Forty a year, please, of a part that goes under the screw heads of a robot's plastic track wheels. Six M5 button screws on a 65 mm circle, with 9.5 mm heads, each pull about 4 kN. Each passes through a metal sleeve, 8 mm outside and 5.3 mm inside, whose end is flush with the plastic. The part must rest on all six sleeves and keep the plastic from creeping outward between them.

It has to suit two places. At the front it lies at the bottom of a round recess 76 mm across. At the rear a 51.9 mm pilot passes through its middle. It gets wet and gritty.

One flat ring can serve both places if it passes the 51.9 mm pilot and drops into the 76 mm recess. I make it 53 mm inside and 75 mm outside, which covers the 8 mm sleeves completely and bridges the plastic between them.

The highest pressure is on a sleeve's end. With a 5.5 mm screw hole, 26 mm² carries 4 kN, which is about 150 MPa. 5052-H32 yields at about 190 MPa and stands up to water, so it will do. At 3 mm thick the ring is stiff enough to lie flat across the gaps.

All its shape is in the outline and six holes, so it is laser-cut from sheet and needs no machining.

CAD program (build123d, mm):

```python
"""Clamp ring."""

import math
from functools import cache
from build123d import *

CLEAR = {2.5: 2.9, 3: 3.4, 4: 4.5, 5: 5.5, 6: 6.6, 8: 9}
WHEEL_PCD = 65
WHEEL_SCREWS = 6
CLAMP_RING = (53, 75)
RING_T = 3


def corners(points):
    """A closed outline as (point, arc middle or None) pairs. A third number chamfers that corner, or rounds it if negative."""
    out = []
    for before, here, after in zip(points[-1:] + points[:-1], points, points[1:] + points[:1]):
        size, p = here[2] if len(here) > 2 else 0, Vector(here[:2])
        if not size:
            out.append((p, None))
            continue
        a, b = (Vector(before[:2]) - p).normalized(), (Vector(after[:2]) - p).normalized()
        half = math.radians(a.get_angle(b)) / 2
        back = size if size > 0 else -size / math.tan(half)
        middle = None if size > 0 else p + (a + b).normalized() * (-size / math.sin(half) + size)
        out += [(p + a * back, None), (p + b * back, middle)]
    return out


def outline(points):
    ends = corners(list(points))
    edges = [Edge.make_three_point_arc(a, mid, b) if mid else Edge.make_line(a, b) for (a, _), (b, mid) in zip(ends[-1:] + ends[:-1], ends) if (a - b).length > 1e-6]
    face = Face(Wire(edges))
    return face if face.normal_at().Z > 0 else -face


def half_section(points):
    """(radius, z) points as a face to revolve about Z."""
    return Plane.XZ * outline(points)


def spun(points):
    return Solid.revolve(half_section(points), 360, Axis.Z)


def face_at(origin, normal=(0, 0, 1), x=None):
    return Location(Plane(origin, x_dir=x, z_dir=normal))


def spots(points, z=0, way=1):
    return [face_at((x, y, z), (0, 0, way), (1, 0, 0)) for x, y in points]


def ring(diameter, count, start=0):
    return [(diameter / 2 * math.cos(a), diameter / 2 * math.sin(a)) for a in (math.radians(start + 360 * k / count) for k in range(count))]


def cut(tool, places):
    add([place * tool for place in places], mode=Mode.SUBTRACT)


def hole(d, depth, point=False):
    """Cutters stand on the face that they enter and point to -z."""
    return spun([(0, 0), (d / 2, 0), (d / 2, -depth), (0, -depth - 0.3 * d * point)])


@cache
def make_clamp_ring():
    """Lies on the sleeves, under the wheel screws' heads, and keeps the nylon against its flange."""
    with BuildPart() as clamp:
        with BuildSketch():
            Circle(CLAMP_RING[1] / 2)
            Circle(CLAMP_RING[0] / 2, mode=Mode.SUBTRACT)
        extrude(amount=RING_T)
        cut(hole(CLEAR[5], RING_T), spots(ring(WHEEL_PCD, WHEEL_SCREWS), RING_T))
    return clamp.part


result = make_clamp_ring()
```
